A sensor bracket is screwed to a robot's tool flange. Both have a round recess in the joint face but no spigot, so a loose ring must bring them into line. Each robot needs one, 500 a year.

- Flange recess: 25 mm H7, 6 mm deep.
- Bracket recess: 25 mm, 4 mm deep.
- The two faces must close fully; screws clamp them, and a separate pin sets the angle.
- The ring only locates. It carries no torque, and up to 50 N sideways before the screws are tight.
- Fitted and removed by hand when the tool is changed.

The ring bridges both recesses, so one plain cylinder does the job. It is 24.96 mm across. That slides in by hand and still centres the bracket within a few hundredths of a millimetre.

Together the recesses are 10 mm deep. The ring is 9 mm long, so 1 mm stays free and the faces close before the ring touches both floors. It rests on the bracket's floor and reaches 5 mm into the flange.

C45 keeps its edges through repeated tool changes, where aluminium would burr and stick. The ring is turned from bar, with a 12 mm bore and 0.5 mm chamfers that lead it into either recess.

CAD program (CadQuery, mm):

```python
"""Centring ring."""

import cadquery as cq

EDGE = 0.5
SLIP = 0.04
FLANGE_RECESS = 25

result = (
    cq.Workplane("XY", origin=(0, 0, -4))
    .circle((FLANGE_RECESS - SLIP) / 2)
    .circle(12 / 2)
    .extrude(9)
    .edges("%CIRCLE")
    .chamfer(EDGE)
)
```
